This part closes the drive end of a servo motor round its turning shaft, and keeps machine oil away from the front bearing.

- It sits in a round recess, 90 mm across and 8 mm deep. Nothing may stand out of the recess, screw heads included.
- The recess floor has a 55 mm hole in its middle and four M4 threads, 7.5 mm deep, on a 74 mm circle.
- It carries a lip seal of 30 × 45 × 7 mm, pushed in from outside, which runs on the shaft's 30 mm track.
- The joint with the recess floor must also be tight, to IP67, against oil and coolant.
- 6,000 are needed a year.

Two leak paths have to be shut within 8 mm of depth: one along the shaft, one under the cover. Die casting in aluminium A380 suits 6,000 a year and forms the hollows; the rim, back and seal seat are then turned.

The rim is 89.85 mm across, so it drops into the recess. The seal's seat is 45 mm across and 7 mm deep. It ends at a 1 mm lip with a 38 mm bore, which stops the seal and clears the shaft.

A groove in the back, 2 mm wide and 1.2 mm deep, takes an O-ring of 1.5 mm cord. At a mean diameter of 59.5 mm it lies outside the 55 mm hole and inside the screws, so the threads need no seals.

The screw seats are sunk 5.3 mm, enough for an M4 cap head and spring washer of 5.2 mm, and leave 2.7 mm under them. Eight pockets, 4.5 mm deep, lighten the face; 2.3 mm remains between them and the groove.

CAD program (build123d, mm):

```python
"""Seal cover."""

import functools
import math
from build123d import *

draft = 1
core_draft = 2
stock = 0.6  # left on cast faces that are machined
lead_in = 0.5
clear = {2.5: 2.9, 3: 3.4, 4: 4.5, 5: 5.5}
o_cord = 1.5
o_groove_w = 2
o_groove_depth = 1.2
cover_d, cover_play, cover_t, cover_face_d, cover_pilot_len = 90, 0.15, 8, 89, 3
cover_screw_r = 37
cover_notch_w, cover_notch_depth = 9, 5.3
pocket_in_r, pocket_out_r, pocket_rib, pocket_depth = 28.5, 41, 5.5, 4.5
pocket_angle = 34  # from the middle of one rib to the next
seal_d, seal_w, seal_back_d = 45, 7, 38
cover_o_d = 58


def polar(r, angle):
    return r * math.cos(math.radians(angle)), r * math.sin(math.radians(angle))


def lean(height, angle=draft):
    return height * math.tan(math.radians(angle))


cover_screws = [polar(cover_screw_r, 45 + 90 * k) for k in range(4)]


def section(points):
    """Half of a round shape, from its (radius, z) corners; a third number rounds that corner."""
    with BuildSketch(Plane.XZ) as sketch:
        with BuildLine():
            Polyline(*[point[:2] for point in points], close=True)
        make_face()
        for r, z, radius in (point for point in points if len(point) == 3):
            fillet(sketch.vertices().sort_by_distance((r, z, 0))[0], radius)
    return sketch.sketch


def cover_hollows():
    """Eight lightening pockets and four screw seats in the seal cover's face."""
    with BuildSketch() as pocket:
        Polygon((0, 0), polar(cover_d, 0), polar(cover_d, pocket_angle), align=None)
        offset(amount=-pocket_rib / 2, kind=Kind.INTERSECTION)
        Circle(pocket_out_r, mode=Mode.INTERSECT)
        Circle(pocket_in_r, mode=Mode.SUBTRACT)
        fillet(pocket.vertices(), 2.5)
    with BuildSketch(Plane.XY.offset(cover_notch_depth)) as seats:
        with PolarLocations(cover_screw_r + cover_notch_w / 2, 4, 45):
            SlotCenterToCenter(cover_notch_w, cover_notch_w)
    with BuildPart() as one:
        extrude(pocket.sketch, pocket_depth, dir=(0, 0, 1), taper=8)
    with BuildPart() as hollows:
        with PolarLocations(0, 4):
            add(one.part)
        with PolarLocations(0, 4, -pocket_angle):
            add(one.part)
        extrude(seats.sketch, -(cover_notch_depth + 1), taper=-2 * core_draft)
    return hollows.part


@functools.cache
def seal_cover_casting():
    rim, bore, back, step = cover_d / 2 + stock, seal_d / 2 - stock, seal_back_d / 2 - stock, cover_t - cover_pilot_len + 0.5
    with BuildPart() as part:
        revolve(section([(bore, 0), (cover_face_d / 2, 0), (cover_face_d / 2 + lean(step, core_draft), step - 1), (rim - 0.1, step), (rim, cover_t + stock),
                         (back - 0.1, cover_t + stock), (back, seal_w - stock), (bore - lean(seal_w, 3), seal_w - stock, 0.6)]), Axis.Z)
        add(cover_hollows(), mode=Mode.SUBTRACT)
    return part.part


cover_r = (cover_d - cover_play) / 2
cover_rim_cut = [(cover_r - lead_in, cover_t), (cover_r, cover_t - lead_in), (cover_r, 0)]
seal_seat_cut = [(seal_d / 2 + lead_in, 0), (seal_d / 2, lead_in), (seal_d / 2, seal_w), (seal_back_d / 2, seal_w), (seal_back_d / 2, cover_t)]

with BuildPart() as part:
    add(seal_cover_casting())
    revolve(section([*seal_seat_cut, *cover_rim_cut]), Axis.Z, mode=Mode.INTERSECT)
    with BuildSketch(Plane.XY.offset(cover_t)):  # O-ring groove
        Circle((cover_o_d + o_cord + o_groove_w) / 2)
        Circle((cover_o_d + o_cord - o_groove_w) / 2, mode=Mode.SUBTRACT)
    extrude(amount=-o_groove_depth, mode=Mode.SUBTRACT)
    with Locations(*cover_screws):
        Hole(clear[4] / 2)

result = part.part
```
